Small driven rollers carry a toy robot over smooth floors, and they need something that grips. The roller is hard plastic. From its flange outward, the rim is 5.4 mm long and 15 mm in diameter, tapering to 14.9 mm. The flange is 16.2 mm across. The foot's wall opening ends 6 mm from the flange. The roller's axis must ride 9.5 mm above the floor.

A foot has two rollers, carries 1.6 N and must push with 0.5 N without slipping. The tyre has to stay on the rim without sliding round, and leave no marks on floors. It goes on by hand or with a simple cone. We use 800,000 a year.

Pushing 0.5 N under 1.6 N needs a friction of 0.3, which a soft thermoplastic elastomer reaches on a smooth floor. TPE is injection moulded like any plastic and needs no curing, which suits 800,000 a year.

The outside is moulded at 19 mm, twice the axis height; stretching the tyre on adds about 0.15 mm to its radius and lifts the axis by as much. The bore is 14.6 mm, so the tyre is stretched by about 0.4 mm, or 3%, and grips the rim by itself. That leaves 2.2 mm of rubber, thick enough to pull on without tearing. Its width of 5.4 mm fills the rim and stays 0.6 mm inside the foot's opening.

The shoulders have 0.5 mm chamfers, and the mould parts at one of them, so no flash lies on the tread. Two shallow grooves, 0.5 mm wide and 0.2 mm deep, make it look like a tyre.

The model, in build123d:

```python
"""Tyre, about the roller's axis. z points outward, and the flange's face, where the rim starts, is at z = 7.7."""

import math
from build123d import *

ROLLER_D, ROLLER_X, RIM_D = 19, (6.9, 13.1), 15
TREAD = (0.5, 0.2)  # width and depth of the tyre's two grooves
CUT = Mode.SUBTRACT


def spot(axis, a, b, w):
    """The point at w along an axis; a and b are the other two coordinates in their order."""
    return Vector({"x": (w, a, b), "y": (a, w, b), "z": (a, b, w)}[axis])


def outline(axis, corners, w, grow=0):
    """The face across an axis at w, through rounded corners and grown outward."""
    points = [Vector(*c[:2]) for c in corners]
    sense = math.copysign(1, sum(p.cross(q).Z for p, q in zip(points, points[1:] + points[:1])))
    arcs = []
    for k, (point, corner) in enumerate(zip(points, corners)):
        come, go = (point - points[k - 1]).normalized(), (points[(k + 1) % len(points)] - point).normalized()
        half = math.atan2(come.cross(go).Z, come.dot(go)) / 2
        point += Vector(come.Y + go.Y, -come.X - go.X).normalized() * (sense * grow / math.cos(half))
        r = max(corner[2] + grow * math.copysign(1, half * sense), 0.3) if corner[2:] and corner[2] else 0
        reach, crest = r * math.tan(abs(half)), (go - come).normalized() * (r / math.cos(half) - r)
        arcs.append([spot(axis, p.X, p.Y, w) for p in (point - come * reach, point + crest, point + go * reach)])
    edges = []
    for arc, after in zip(arcs, arcs[1:] + arcs[:1]):
        edges += [Edge.make_three_point_arc(*arc)] if arc[0] != arc[2] else []
        edges.append(Edge.make_line(arc[2], after[0]))
    return Face(Wire(edges))


def turned(profile, axis=Axis.Z):
    """A solid of revolution through (height, radius) corners; a third size rounds a corner."""
    plane = Plane(axis.position, z_dir=axis.direction)
    return Solid.revolve(plane.from_local_coords(outline("y", [(r, h, *rounding) for h, r, *rounding in profile], 0)), 360, axis)


a, b = ROLLER_X[0] + 0.8, ROLLER_X[1]
rim, r = RIM_D / 2 - 0.2, ROLLER_D / 2  # it is stretched on
with BuildPart() as tyre:
    add(turned([(a, rim), (a, r - 0.5), (a + 0.5, r), (b - 0.5, r), (b, r - 0.5), (b, rim)]))
    add([turned([(x - TREAD[0] / 2, r), (x, r - TREAD[1]), (x + TREAD[0] / 2, r)]) for x in (a + (b - a) * k / 3 for k in (1, 2))], mode=CUT)

result = tyre.part
```
